- Holds the aerator insert on a kitchen tap's nozzle. The owner takes it off by hand, with wet fingers, to clean out lime.
- Heights from the nozzle's lower end face. The nozzle has an M22 x 1 outside thread that runs up 6.5 mm to a 24 mm shoulder.
- Insert: 19.6 mm across, 8 mm high, with its top at -1.5 and its outlet face at -9.5. Leave its outer 0.7 mm for support; the rest passes water.
- A rubber washer, 20.6 mm across and 1.8 mm thick, seals between insert and nozzle.
- If the outlet is blocked, 6 bar pushes down with about 200 N.
- Visible: bright, period style. 20,000 a year.

Wet fingers set the outside and the insert sets the inside.

The ring is turned from brass CW617N tube, polished and chromed. It is bell shaped: a 36 mm band, 6.5 mm high with rounded edges, gives the hand a large diameter to turn. Above it the ring steps in to 29 mm, and below it to 26.5 mm.

Inside, the insert drops into a 19.8 mm pocket and rests on a 1 mm thick lip with an 18.2 mm opening. The blocked-outlet force on that ledge is 200 N / 42 mm² = 4.8 MPa.

The ring's top stops on the nozzle's shoulder, metal to metal. The washer then has 1.5 mm of room, so it is always squeezed by 0.3 mm, however hard the owner turns. A 2 mm relief below the M22 x 1 thread gives the threading tool room to run out.

The model, in CadQuery:

```python
"""Aerator ring, upright. z = 0 is the underside of its band; the nozzle's lower end face is at z = 6.5."""

import cadquery as cq

PLAY = 0.2
RELIEF_W = 2
RELIEF_OVER = 0.4
CREASE = 0.8  # radius in the creases above and below the band
BELL_TOP = 13
BELL_BOTTOM = -4
AERATOR_THREAD = 22
NOZZLE_END = 6.5
RING_BORE, RING_LIP = 18.2, 1
INSERT_D = 19.6
INSERT_H = 8
INSERT_Z = BELL_BOTTOM + RING_LIP

# the aerator ring, turned by hand
ring = (
    cq.Workplane("XZ")
    .moveTo(RING_BORE / 2, BELL_BOTTOM)
    .lineTo(13.25 - 0.5, BELL_BOTTOM)
    .tangentArcPoint((0.5, 0.5))
    .lineTo(13.25, -CREASE)
    .tangentArcPoint((CREASE, CREASE))
    .lineTo(18 - 3, 0)
    .tangentArcPoint((3, 3))
    .lineTo(18, 6.5 - 2.5)
    .tangentArcPoint((-2.5, 2.5))
    .lineTo(14.5 + CREASE, 6.5)
    .tangentArcPoint((-CREASE, CREASE))
    .lineTo(14.5, BELL_TOP - 0.5)
    .tangentArcPoint((-0.5, 0.5))
    .lineTo(RING_BORE / 2, BELL_TOP)
    .close()
    .revolve(360, (0, 0), (0, 1))
)

insert = cq.Workplane("XY", origin=(0, 0, INSERT_Z)).circle((INSERT_D + PLAY) / 2).extrude(INSERT_H)

# thread and relief
nozzle_end = cq.Workplane("XY", origin=(0, 0, NOZZLE_END))
thread = nozzle_end.circle(AERATOR_THREAD / 2).extrude(BELL_TOP)
relief = nozzle_end.circle((AERATOR_THREAD + RELIEF_OVER) / 2).extrude(-RELIEF_W)

result = ring.cut(insert).cut(thread).cut(relief)
```
